- Job: hold a slotted post upright on a laboratory table. One piece stands on each broad side of the post.
- Datum: the corner where the post's face meets the table, at the middle of the post's 60 mm width.
- Post: 30 x 60 profile with two slots in this face, 15 to either side of the middle. M6 slot nuts sit 46 above the table.
- Table: two M6 threads, 46 out from the post's face and 15 to either side.
- Load: the post carries no working load, but people lean on it when they wipe the table.
- Indoors, dry.
- 50 a year. The same machine needs 400 a year of a 78 mm wide corner bracket for a larger profile, also with holes 46 from the corner. Tooling may be shared.

Fifty pieces wouldn't justify a die, but 450 of one section do. So this is a 56 mm slice of a 6063-T6 extrusion, sawn and drilled. It stays inside the post's 60 mm width.

The legs are 60 long and 6 thick. A diagonal web joins them, so a push on the post loads the web along its length instead of bending the corner open. The web is 6/√2 = 4.2 thick, and the triangle behind it is hollow.

The web meets each leg 37 from the corner. An M6 cap head is 10 across and starts at 41, which leaves 4 between head and web. The screws thus go in straight from above and from the side. The four holes are 6.6, enough play to square the post before tightening. The triangle is plain. Nothing screws into the ends of this piece or of the 78 mm bracket, so a screw channel along the inside of the web would only add 30 mm² to the section, 5 g to this piece, and a delicate detail to the die's core. The 78 mm bracket is sawn from the same section, so its designer is asked to draw the triangle plain too.

The part in build123d (millimetres):

```python
"""Post gusset. The corner lies on the x axis, the legs along y and z."""

from types import SimpleNamespace
from build123d import *

def table(**rows):
    """One set of named sizes for each column."""
    return [SimpleNamespace(**dict(zip(rows, column))) for column in zip(*rows.values())]


def grid(xs, ys, zs):
    """Every point with one of these x, y and z."""
    xs, ys, zs = (v if isinstance(v, (tuple, list)) else [v] for v in (xs, ys, zs))
    return [(x, y, z) for x in xs for y in ys for z in zs]


def pair(apart, middle=0):
    return middle - apart / 2, middle + apart / 2


UP = (0, 0, 1)
BACK = (0, 1, 0)
CLEAR = {3: 3.4, 4: 4.5, 5: 5.5, 6: 6.6, 8: 9}  # ISO 273 medium
PROFILE_40, PROFILE_30 = table(  # slot 8 profiles, 40 x 80 and 30 x 60
    cell=(40, 30), mouth=(8.2, 8.2), lip=(4.3, 2.5), room=(20, 16.5), depth=(12.2, 9), core=(6.8, 5), corner=(3, 2), void=(5.5, 0),
    screw=(8, 6), nut=((13.8, 22, 7.3), (11.5, 16, 4)),
)
GUSSET_LEG = 60
GUSSET_WALL = 6
GUSSET_WEB = 37
GUSSET_HOLE = 46
POST_GUSSET_WIDTH = 56
HANGING = (Align.CENTER, Align.CENTER, Align.MAX)
CUT = Mode.SUBTRACT


def outline(plane, corners):
    """A sketch through corners (u, v) or (u, v, radius)."""
    with BuildSketch(plane) as sketch:
        with BuildLine():
            Polyline(*[corner[:2] for corner in corners], close=True)
        make_face()
        for u, v, radius in (corner for corner in corners if len(corner) == 3):
            fillet(sketch.vertices().sort_by_distance((u, v, 0))[0], radius)
    return sketch.sketch


def prism(plane, corners, length, mode=Mode.ADD):
    extrude(outline(plane, corners), length, dir=plane.z_dir, mode=mode)


def hole(spots, out, d, depth):
    """Holes into the face that looks toward out."""
    with Locations(*[Plane(spot, z_dir=out) for spot in spots]):
        Cylinder(d / 2, depth, align=HANGING, mode=CUT)


p = PROFILE_30
width = POST_GUSSET_WIDTH

wall, web = GUSSET_WALL, GUSSET_WEB
with BuildPart() as gusset:
    start = Plane.YZ.offset(-width / 2)
    prism(start, [(0, 0), (GUSSET_LEG, 0), (GUSSET_LEG, wall, 1), (web, wall), (wall, web), (wall, GUSSET_LEG, 1), (0, GUSSET_LEG)], width)
    prism(start, [(wall, wall, 1.5), (web - wall, wall, 1.5), (wall, web - wall, 1.5)], width, CUT)
    hole(grid(pair(p.cell), GUSSET_HOLE, wall), UP, CLEAR[p.screw], wall)
    hole(grid(pair(p.cell), wall, GUSSET_HOLE), BACK, CLEAR[p.screw], wall)

result = gusset.part
```
